Fingers and splashes must be kept out of a small screw lift on a moving carriage.

Datum: front face of the carriage plate y = 0, y to the back, with the motor shelf's underside at z = 0. The plate is 8 mm thick, from x = -33 to 26. Its side edges have M3 threads at y = 4, z = 20 and 116. The shelf reaches forward to y = -49 and has an M3 thread in its front at x = 0, z = 4.

The slide rises to z = 119. Two things project forward from it and travel between z = 13 and 102: an arm from x = 13 to 19, and a tube guide from x = -26.5 to -22.5. A buffer on the plate stands out to y = -9.5 above z = 123.

The shroud must go on and off with the arm fitted. A test finger is 12 mm across. Disinfectant is wiped over it. 150 yearly.

A thin folded box suits this job: it rides on the carriage, so it should be light, and it needs no tooling. Stainless 304 of 1.2 mm withstands wiping and is laser-cut and bent.

Three walls wrap the plate's edges and the shelf's front, and five M3 screws use the threads already there. A lid folds back from the front wall at z = 124, above the slide's highest point. It is 38 mm deep and stops at y = -11, 1.5 mm short of the buffer. Its sides stay clear of the walls, so the corners need no weld.

The front has two vertical slots, 8 mm for the arm and 6 mm for the tube guide. Each gives 1 mm of play a side and is narrower than the 12 mm finger. They end at about z = 107, above the highest point of travel.

Both slots are open at the bottom, so the shroud slides down over the fitted arm and lifts off the same way.

Bare slots leave 14 mm of the 59 mm wide front open to splashes, up to about z = 107. So a self-adhesive polypropylene brush strip, 5 mm wide and 15 mm high, is stuck inside each side wall, close behind the front, and its bristles reach across the slot. On the slot's own edge they have only 1 mm to bend aside in; from the wall they have 7 mm beside the arm and 6.5 mm beside the tube guide. The arm's strip runs from z = 9, just above the shelf, to z = 110, and the guide's from the lower edge to z = 110. Small gaps stay where the bristles part round the arm and the guide: the brushes stop splashes, but not a jet.

The model, in OpenSCAD:

```openscad
// Lift shroud. Origin as the carriage plate's. Shuts in screw, slide and the tube's loop.
// Its slots are too narrow for a finger, and open below, so that it goes on over the boom arm.

$fn = 96;
eps = 0.01;

STEEL = 1.2;  // stainless sheet; also its inside bend radius
CLEAR = 3.4;  // M3
CARRIAGE_T = 8;
STAGE_X = [-33, 26];
SHELF = [44, 49, 8];
SLIDE_W = 26;
ARM_X = [7, 19];
SHROUD_TOP = 124;
SHROUD_LID = 38;
SHROUD_SLOT_Z = 104;
SHROUD_PLAY = 1;
SHROUD_SCREW_Z = [20, 116];
GUIDE_X = -26.5;
GUIDE_NOSE = [4, 8];

left = STAGE_X[0];
right = STAGE_X[1];
front = -SHELF[1];
bend = 2 * STEEL;

// A sheet bent around the outside of a rectangle
module fold(at, size) {
    difference() {
        offset(r = bend) translate(at + [STEEL, STEEL]) square(size - [bend, bend]);
        offset(r = STEEL) translate(at + [STEEL, STEEL]) square(size - [bend, bend]);
    }
}

// Front and side walls, open at the back
module walls() {
    linear_extrude(SHROUD_TOP - bend)
        intersection() {
            fold([left, front], [right - left, CARRIAGE_T - front + 2 * bend]);
            translate([left - bend, front - bend])
                square([right - left + 2 * bend, CARRIAGE_T - front + bend]);
        }
}

// Lid, with its bend down into the front wall; section in y and z
module lid() {
    translate([left + bend, 0, 0])
        rotate([90, 0, 90])
            linear_extrude(right - left - 2 * bend)
                intersection() {
                    fold([front, SHROUD_TOP - 4 * bend], [SHROUD_LID + 2 * bend, 4 * bend]);
                    translate([front - bend, SHROUD_TOP - 2 * bend])
                        square([SHROUD_LID + bend, 3 * bend]);
                }
}

// Slot through the front wall, from x = a to x = b with play on both sides
module slot(a, b) {
    translate([(a + b) / 2, front + eps, 0])
        rotate([90, 0, 0])
            linear_extrude(STEEL + 2 * eps)
                hull()
                    for (z = [0, SHROUD_SLOT_Z])
                        translate([0, z]) circle(d = b - a + 2 * SHROUD_PLAY);
}

difference() {
    union() {
        walls();
        lid();
    }

    // brush strips inside the side walls cover both slots
    slot(SLIDE_W / 2, ARM_X[1]);
    slot(GUIDE_X, GUIDE_X + GUIDE_NOSE[0]);

    // screws through the left and right walls
    for (z = SHROUD_SCREW_Z)
        translate([left - STEEL - eps, CARRIAGE_T / 2, z])
            rotate([0, 90, 0])
                cylinder(d = CLEAR, h = right - left + 2 * STEEL + 2 * eps);

    // screw through the front wall
    translate([0, front + eps, SHELF[2] / 2])
        rotate([90, 0, 0])
            cylinder(d = CLEAR, h = STEEL + 2 * eps);
}
```
